A camera mast pivots like a pendulum, and its counterweight hangs on a threaded rod below the mast's tube. This part joins rod and tube.

Requirements, measured from the tube's lower end:
- Tube: 50 mm outside, 42 mm bore, with 8.2 mm holes straight across it 65 mm up.
- Rod: M20, on the tube's axis, reaching 28 mm up into the tube, with a lock nut below.
- Weight: 62 kg, its centre 130 mm below the tube's end. The mast also folds flat, and the weight then hangs sideways.
- The joint must come apart.
- Extra mass here is welcome, since it helps the balance.
- 12 a year, indoors.

Folded flat, the weight bends the joint with 608 N × 0.13 m = 79 N m; upright, it only pulls. The plug therefore needs length in the tube. It is 41.7 mm across and 80 mm long, so the bending becomes side forces of about 79 / 0.08 = 1.0 kN at its top and 1.6 kN at the tube's mouth.

A collar 49.4 mm across and 8 mm thick stops against the tube's end and gives the lock nut its face. An M8 bolt through the cross hole carries the hanging weight: 608 N on two sections of about 37 mm² is 8 MPa.

The M20 thread is 44 mm deep, and the rod uses 36 of it. The core hole ends 17 mm short of the cross hole, so the two do not weaken each other.

Mild steel suits the thread, and its mass works as counterweight. Two set-ups on a lathe and a drilled cross hole make it.

CAD program (FreeCAD, mm):

```python
"""Mast plug."""

import math

import FreeCAD as App
import Part
from FreeCAD import Vector

DOWN = Vector(0, 0, -1)
LEFT = Vector(-1, 0, 0)
PITCH = {3: 0.5, 4: 0.7, 5: 0.8, 6: 1, 8: 1.25, 10: 1.5, 20: 2.5}
LEAD_IN = 0.5


def core(d):
    """The stock drill for a thread."""
    return math.ceil(10 * (d - PITCH[d]) - 0.01) / 10


MAST_D = 50
PLUG, PLUG_THREAD, PLUG_BOLT = [(49.4, -8, 0), (41.7, 0, 80)], 44, 65


def drill(work, places, d, depth):
    """Holes into the work at each place."""
    for at, way in places:
        work = work.cut(Part.makeCylinder(d / 2, depth, at, -way))
    return work


def tap_blind(work, places, d, depth):
    """Tapped holes with three pitches of core hole below the thread."""
    work = drill(work, places, d, depth)
    return drill(work, places, core(d), depth + 3 * PITCH[d])


def contour(rows, lead_in=LEAD_IN):
    """The corners (r, z) of a turned profile, with a chamfer on each edge that stands out."""
    points = []
    for k, (d, low, high) in enumerate(rows):
        for z, other, into in ((low, k - 1, 1), (high, k + 1, -1)):
            step = (d - rows[other][0]) / 2 if 0 <= other < len(rows) else math.inf
            size = min(lead_in, step / 2)
            if step > 0:
                points += [(d / 2 - size, z), (d / 2, z + into * size)][::into]
            else:
                points.append((d / 2, z))
    return points


def turned(outside, lead_in=LEAD_IN):
    """The half section of a turned piece, to revolve about z."""
    corners = contour(outside, lead_in) + [(0, outside[-1][2]), (0, outside[0][1])]
    points = [Vector(r, 0, z) for r, z in corners]
    return Part.Face(Part.makePolygon(points + points[:1]))


CROSS_BOLT = (Vector(-MAST_D / 2, 0, PLUG_BOLT), LEFT)

plug = turned(PLUG).revolve(Vector(0, 0, 0), Vector(0, 0, 1), 360)
plug = tap_blind(plug, [(Vector(0, 0, PLUG[0][1]), DOWN)], 20, PLUG_THREAD)
plug = drill(plug, [CROSS_BOLT], 8.2, MAST_D)

result = plug
Part.show(result)
```
